Where the hose fitting screws into the robot's water pipe, the joint needs a face seal.

The pipe's socket has a G 2½ internal thread. At its bottom is a flat seat with a 60 mm waterway. Right above the seat the wall is relieved to 76 mm. The fitting's flat end, also bored 60 mm, comes to rest 2.5 mm from the seat. Its shoulder is then still 2 mm off the socket's end, so nothing but the seal stops it. The seal has to go in through the thread, whose crests leave 72.2 mm.

It sees water and foam solution at up to 12 bar, and must not reach into the flow of 40 L/s. The fitting is seldom unscrewed, but a brigade should be able to renew the seal with a plain stock-type part. 100 a year.

A flat ring is enough, because both faces are flat and the wall stands round it. I cut it from solid EPDM sheet, which stands up to water and foam solution.

It is 3 mm thick in a 2.5 mm gap, a squeeze of one sixth. No stop sets that gap: whoever renews the ring screws the fitting in until 2 mm is left under its shoulder. The outside is 74 mm, and the rubber bends enough to pass the thread's crests. The bore is 65 mm, which stands 2.5 mm back from the waterway while the ring lies centred and unsqueezed.

Squeezed rubber has to go somewhere. If it all moved outward, the ring would grow to 75.7 mm, still inside the 76 mm relief, so it isn't pinched in the thread. The wall behind it keeps 12 bar from blowing it out.

The ring also stays out of the flow. It has 1 mm of play all round in the relief, so it can lie that far off centre. If all the squeezed rubber then moved inward, the edge would still stay 0.5 mm clear of the waterway. A ring of 72 mm with a 60 mm bore would pass the crests without bending, but it would have 2 mm of play, and about half of its squeezed rubber would move inward, another 0.6 mm. It could reach 2.6 mm into the flow.

The part in build123d (millimetres):

```python
"""Inlet washer."""

from build123d import *

WATER_D = 60


def level(z, up=1):
    """A plane at height z that looks up or down."""
    return Plane((0, 0, z), (1, 0, 0), (0, 0, up))


def rod(d, z0, z1, at=(0, 0), plane=Plane.XY, mode=Mode.ADD):
    with Locations(plane.location * Pos(*at, (z0 + z1) / 2)):
        Cylinder(d / 2, abs(z1 - z0), mode=mode)


def drill(plane, points, d, depth):
    with Locations(*[plane.location * Pos(*p, -depth / 2) for p in points]):
        Cylinder(d / 2, depth, mode=Mode.SUBTRACT)


with BuildPart() as washer:
    rod(74, 0, 3)  # it bends past the thread's crests
    drill(level(3), [(0, 0)], WATER_D + 5, 3)  # clear of the flow, even off centre and squeezed

result = washer.part
```
